We need 800,000 a year of a small black eye for toy birds.

- It sits on the curved side of a bird's head, on a round flat seat 2.4 mm across that is sunk about 0.2 mm at its middle. The head slopes, so toward its top and front it falls about 0.2 mm below the seat. From the middle of the seat a 1.5 mm hole goes through the wall into the hollow head.
- The head is ABS.
- It must look like a bright round bead from the front and the side.
- A worker places it by hand, any way round, after the head is closed. There is no access from inside.
- A child's finger can touch it through the cage, so it should offer no edge to a fingernail.
- It carries no load, and is used indoors.

With no access from inside, the eye has to be fixed from the front, and being round it needs no turning into place. I mould it in black ABS, which glues well to the ABS head.

The bead is 2.2 mm across and sits on the 2.4 mm seat. Its face is a dome 1 mm high, which shows from the side too. The dome runs right down to the seat: a bead 0.7 mm high with an upright side of 0.35 mm would offer a fingernail the corner between them.

The dome alone isn't enough. On a seat sunk only 0.2 mm, the bead's underside would stand about 0.2 mm clear toward the top and front of the head. So I ask the head's designer to sink the seat 0.3 mm deeper, to about 0.5 mm at its middle, before any eyes are made; on the seat as it is, a fingernail still finds an edge. The rim then lies about 0.1 mm below the head at the top and front, and deeper elsewhere, and the bead still stands about 0.5 mm out of the head, measured at its middle. The head's wall must also grow 0.3 mm inward behind the seat, with the hole carried through, or less than 0.5 mm of it is left at the seat's lower edge.

A stem of 1.4 mm diameter and 1.4 mm length centres it in the 1.5 mm hole and gives the glue some area. The stem's end is chamfered 0.2 mm to find the hole.

The mould parts along the axis and feeds the stem's end, so the gate mark is hidden in the head.

The part in build123d (millimetres):

```python
"""Eye."""

from functools import cache
from build123d import *

PLAY = 0.2  # chamfer on the stem's end
EYE_BEAD_D = 2.2
EYE_STEM_D = 1.4
EYE_STEM_L = 1.4
EYE_BEAD_H = 1  # about half of it stands out of the head, once the seat is sunk 0.3 deeper


@cache
def make_eye():
    with BuildPart() as eye:
        with BuildSketch(Plane.XZ):
            with BuildLine():
                bead, stem = EYE_BEAD_D / 2, EYE_STEM_D / 2
                Polyline((0, EYE_BEAD_H), (0, -EYE_STEM_L), (stem - PLAY, -EYE_STEM_L), (stem, PLAY - EYE_STEM_L), (stem, 0), (bead, 0))
                # the dome runs down to the seat, and leaves no corner above it for a fingernail
                TangentArc((0, EYE_BEAD_H), (bead, 0), tangent=(1, 0))
            make_face()
        revolve(axis=Axis.Z)
    return eye.part


result = make_eye()
```
